Backbone of a roller-guided belt axis, indoors; 200 a year. Datum: underside, mid-width, mid-length.
- Length 2,986 mm; side faces 54 mm apart.
- Each side carries a shaft rail with a flange 40 mm high, centred 27 mm up. M5 screws hold it in two rows 30 mm apart, at 13 stations 240 mm apart. Worst load is 1 kN down on one rail. Long rows of holes will not locate it.
- End plates: M5 at (±19, 4.5) and (±22, 49.5), 5 mm dowels at (±22.5, 40).
- A 25 mm belt returns inside, 8.6 to 11.4 mm up. A belt clamp sweeps over the top at 54.8 mm.
- Nine brackets below, 360 mm apart, each with four M6 on a 40 mm square; 6 mm pins at x -20, ±1,080 along.
- Cable carriers below: M5 at x -20, 20 mm either side of 180, 540, 900 and 1,260; and at x ±20, -100 along.
- Two 3 mm switch leads run lengthwise, both on the +x side, one from each end towards the middle.

Screws enter this beam from both sides, from below and at its ends, so I put metal where they go and little elsewhere. 200 beams are about 600 m of profile, which suits an extrusion in 6063-T6, sawn, then drilled and tapped in a jig.

Solid lower ribs, 13 mm wide and 16.5 mm high, take the M6 bracket screws from below and the lower row of rail screws from the side. Upper ribs 9 mm thick give the upper row 1.8 diameters of thread. Between them the wall is 2 mm, since a bracket supports the beam every 360 mm.

The ribs leave a passage 28 mm wide, 1.5 mm clear of the belt on each side. A ledge stands out 3 mm on each side, its top 7 mm up, and the rail's flange rests on it, so the ledge sets the height and the screws only clamp. Each ledge has a 3.4 mm groove with a 2.5 mm mouth, into which a 3 mm lead can be pressed. Both leads lie in the +x groove, one behind the other, and the -x groove stays empty.

The model, in CadQuery:

```python
"""Beam."""

import math
import cadquery as cq

WAY = {"+X": (1, 0, 0), "-X": (-1, 0, 0), "+Y": (0, 1, 0), "-Y": (0, -1, 0), "-Z": (0, 0, -1)}
BOTH = (-1, 1)
PITCH = {5: 0.8}
REAMED = 0.2  # what the reamer takes off, on the diameter
POINT = 118  # drill point
LEAD_IN = 0.5


def square(half_a, half_b):
    return [(i * half_a, j * half_b) for i in BOTH for j in BOTH]


LENGTH, BOX_L = 3130, 66
YOKE_T = 6
BEAM, BEAM_L = 54, LENGTH - 2 * (BOX_L + YOKE_T)
BEAM_WALL, LOWER_RIB, LOWER_RIB_TOP, UPPER_RIB, UPPER_RIB_FOOT = 2, 13, 16.5, 9, 35.5
CHANNEL_W, CHANNEL_H = 34, 3
LEDGE = 3  # each rail stands on one
LEAD_GROOVE, LEAD_MOUTH, LEAD_GROOVE_X, LEAD_GROOVE_Z = 3.4, 2.5, 27.8, 3.5  # a switch's lead is pressed in past its lips
TIE_X = 19
TIE_Z = 4.5
YOKE_SCREW_X = 22
YOKE_SCREW_Z = 49.5
DOWEL_X = 22.5
DOWEL_Z = 40
DOWEL_D = 5
BOX_DOWEL_L = 24
BOX_DOWEL_END = (BOX_DOWEL_L - YOKE_T) / 2  # on each side of the end plate, which is YOKE_T thick
MOUNT_STATION, MOUNT_SQUARE, MOUNT_DOWEL = 360, 40, 6
MOUNT_STATIONS = [k * MOUNT_STATION for k in range(-4, 5)]
MOUNT_SINK = MOUNT_DOWEL + 2 * LEAD_IN  # their mouths lie open, and are chamfered
SUPPORT_W = 40
SUPPORT_ROWS = 30
STATION = 240
STATIONS = [k * STATION for k in range(-6, 7)]
RAIL_Z = BEAM / 2
HANGER_SCREW_Y = 20
HANGER_STATIONS, PANEL_STATION = [MOUNT_STATION * (k + 0.5) for k in range(4)], -120
PANEL_SCREW_Y = 20


def bore(d, depth, core=0, drilled=0, sink=0):
    """What one hole takes away, its mouth at the origin and looking up; a blind one has a core hole with a drill point."""
    profile = [(0, 0)]
    if sink:
        profile += [(sink / 2, 0), (d / 2, (d - sink) / 2)]
    else:
        profile += [(d / 2, 0)]
    profile += [(d / 2, -depth)]
    if core:
        profile += [(core / 2, -depth)]
        if drilled > depth:
            profile += [(core / 2, -drilled)]
        profile += [(0, -max(depth, drilled) - core / 2 / math.tan(math.radians(POINT / 2)))]
    else:
        profile += [(0, -depth)]
    return cq.Workplane("XZ").polyline(profile).close().revolve(360, (0, 0, 0), (0, 1, 0)).val()


def cut_holes(body, at, out, tool):
    """Cut like holes in one face, given their mouths and the way that face looks."""
    tools = [tool.moved(cq.Location(cq.Plane(origin=point, normal=WAY[out]))) for point in at]
    return body.cut(cq.Compound.makeCompound(tools))


def mirrored(half):
    """A whole closed outline from its right half, given from the bottom up."""
    return half + [(-x, y) for x, y in reversed(half)] + half[:1]


def beam_section():
    side, top, ledge_h = BEAM / 2, BEAM - CHANNEL_H, RAIL_Z - SUPPORT_W / 2
    wall, lower, upper = side - BEAM_WALL, side - LOWER_RIB, side - UPPER_RIB
    low, high = LEAD_GROOVE_Z - LEAD_MOUTH / 2, LEAD_GROOVE_Z + LEAD_MOUTH / 2
    outline = mirrored([(side + LEDGE, 0), (side + LEDGE, low), (LEAD_GROOVE_X, low), (LEAD_GROOVE_X, high), (side + LEDGE, high), (side + LEDGE, ledge_h),
                        (side, ledge_h), (side, BEAM), (CHANNEL_W / 2, BEAM), (CHANNEL_W / 2, top)])
    # passage for the belt's return run
    passage = mirrored([(lower, BEAM_WALL), (lower, LOWER_RIB_TOP), (wall, LOWER_RIB_TOP), (wall, UPPER_RIB_FOOT), (upper, UPPER_RIB_FOOT),
                        (upper, top - BEAM_WALL - 3), (upper - 3, top - BEAM_WALL)])
    return (
        cq.Sketch()
        .polygon(outline)
        .polygon(passage, mode="s")
        .vertices()
        .fillet(0.6)
        .reset()
        .push([(k * LEAD_GROOVE_X, LEAD_GROOVE_Z) for k in BOTH])
        .circle(LEAD_GROOVE / 2, mode="s")
        .reset()
        .push([(k * YOKE_SCREW_X, YOKE_SCREW_Z) for k in BOTH])
        .circle((5 - PITCH[5]) / 2, mode="s")
        .reset()
    )


beam = cq.Workplane("XZ", origin=(0, BEAM_L / 2, 0)).placeSketch(beam_section()).extrude(BEAM_L)

# rails
for s, out in zip(BOTH, ("-X", "+X")):
    rail = [(s * BEAM / 2, y, RAIL_Z + k * SUPPORT_ROWS / 2) for y in STATIONS for k in BOTH]
    beam = cut_holes(beam, rail, out, bore(5, LOWER_RIB))

# hangers and panel
hanger = [(-MOUNT_SQUARE / 2, y + k * HANGER_SCREW_Y, 0) for y in HANGER_STATIONS for k in BOTH]
panel = [(k * MOUNT_SQUARE / 2, PANEL_STATION + PANEL_SCREW_Y, 0) for k in BOTH]
beam = cut_holes(beam, hanger + panel, "-Z", bore(5, LOWER_RIB_TOP))

# mounts and their dowels
mount = [(x, station + y, 0) for station in MOUNT_STATIONS for x, y in square(MOUNT_SQUARE / 2, MOUNT_SQUARE / 2)]
beam = cut_holes(beam, mount, "-Z", bore(6, LOWER_RIB_TOP, sink=MOUNT_SINK))
mount_dowel = [(-MOUNT_SQUARE / 2, MOUNT_STATIONS[k], 0) for k in (1, -2)]
beam = cut_holes(beam, mount_dowel, "-Z", bore(MOUNT_DOWEL, 10, core=MOUNT_DOWEL - REAMED, sink=MOUNT_SINK))

# ends: ties, yoke screws (their core holes run the whole length) and dowels
for s, out in zip(BOTH, ("-Y", "+Y")):
    for x, z, tool in (
        (TIE_X, TIE_Z, bore(5, 20, core=5 - PITCH[5], drilled=20 + 3 * PITCH[5])),
        (YOKE_SCREW_X, YOKE_SCREW_Z, bore(5, 17)),
        (DOWEL_X, DOWEL_Z, bore(DOWEL_D, BOX_DOWEL_END, core=DOWEL_D - REAMED)),
    ):
        beam = cut_holes(beam, [(k * x, s * BEAM_L / 2, z) for k in BOTH], out, tool)

result = beam
```
